Seven lines climb the front of a floor scrubber's tank, turn over, and hang down into the steering neck, where they twist by 135° each way. This part carries them at the turn. They are 13, 8, 8, 8, 7, 7 and 5 mm thick, lie side by side, and may not bend tighter than three diameters, measured at their middle.

The tank's front is flat 304 sheet, 2.5 mm thick. The turn's centre lies 67 mm left of the neck's axis and 185 mm above its mouth, which is 82 mm wide; that axis stands 52 mm ahead of the sheet. Allow for a pull of 100 N at the outer end, in damp air with detergent about. One goes into each of 300 machines a year.

The thickest line sets the curve. At 13 mm it needs a radius of 39 at its middle, and a 76 mm tube gives it 38 + 6.5 = 44.5. It then hangs 22.5 mm to the side of the neck's axis, and the lines nearest the tank slant forward a little to enter the mouth.

Side by side the lines take 56 mm, so the tube stands 64 mm out from the tank and leaves 8 mm for spacing and ties. It is a piece of 304 tube with a 2 mm wall, sawn square, drilled and welded on end to the sheet, with no tool and no bend.

A pull of 100 N at the end gives 6.4 N m, under 1 MPa in the tube and under 3 MPa at the edge of a tie hole. The thin sheet is the weaker side, and the 76 mm ring of weld spreads the load over it better than a rod or bracket would. On a plain tube the lines cannot be tied down: the sheet shuts its inner end, so no tie can loop round the wall, and the lines can slide off the outer end. So four 6 mm holes run along its top, 7, 18, 34 and 50 mm from the sheet, drilled and deburred before the tube is welded on. The first leaves 4 mm of wall next to the sheet, for the weld. With the lines laid 13, 7, 8, 8, 7, 5 and 8 mm from the sheet outward, 2.5 mm ties then hold them singly or in pairs, the last tie going round the open end.

CAD program (CadQuery, mm):

```python
"""Saddle, drawn upright: z = 0 lies on the tank's front, and z runs forward out of it."""

import cadquery as cq

SADDLE_TUBE = (76, 2, 64)
TIE_HOLE_D, TIE_HOLES = 6, (7, 18, 34, 50)  # how far each lies from the tank's front


def tube(d, wall, length):
    return cq.Workplane("XY").circle(d / 2).circle(d / 2 - wall).extrude(length)


def make_saddle():
    ties = (
        cq.Workplane("XZ")
        .pushPoints([(0, z) for z in TIE_HOLES])
        .circle(TIE_HOLE_D / 2)
        .extrude(SADDLE_TUBE[0])
    )
    return tube(*SADDLE_TUBE).cut(ties)  # through its top, which is toward -y


result = make_saddle()
```
